An air cylinder beside a conveyor nudges fixtures into line, and it needs a pushing face. Heights are from the cylinder's axis.

The cylinder's moving block is 120 mm wide and has two M8 threads on that axis, 22 mm to each side of the middle, 14 mm deep. The fixture's side is 680 mm long and reaches from 112 mm below the axis to 18 mm above it. The cylinder reaches over a conveyor rail whose top, with a ledge laid on it, is 77 mm below the axis; even drawn back, the block's front stands 55 mm past that rail.

The push is up to 480 N. If a fixture arrives askew, it all lands on one end of the face. We need 120 a year, and they get knocked, so they should be easy to change.

To straighten a 680 mm side the face should be long, but stay within its ends: I make it 560 mm. A flat plate in 10 mm S235, cut by laser and painted, needs no welding and comes off with two screws.

It is 90 mm high, with its holes 22 mm above the middle. So it reaches from 67 mm below the axis to 23 above. Even drawn back it stands 55 mm past the rail, with its lower edge 10 mm higher than the ledge, and it covers 85 mm of the fixture's side.

The worst push is at one end, 220 mm beyond the cylinder's block: 480 x 220 = 105,600 N mm. On 90 x 10² / 6 = 1,500 mm³ that gives 70 MPa.

The two holes are 9 mm for M8 screws, and the corners have a 6 mm radius. The screw heads stand 8 mm proud of the face, which can leave a fixture about 2° askew; I accept that for a plate without counterbores.

The model, in CadQuery:

```python
"""Pusher plate, drawn lying flat round its middle: y is up when it is fitted, and the cylinder's axis is at y = 22."""

import cadquery as cq

CLEAR = {8: 9}
SLIDE_SCREWS = (-22, 22)

result = (
    cq.Workplane("XY")
    .box(560, 90, 10, centered=(True, True, False))
    .edges("|Z")
    .fillet(6)
    .faces(">Z")
    .workplane(origin=(0, 0, 10))
    .pushPoints([(x, 22) for x in SLIDE_SCREWS])
    .hole(CLEAR[8])
)
```
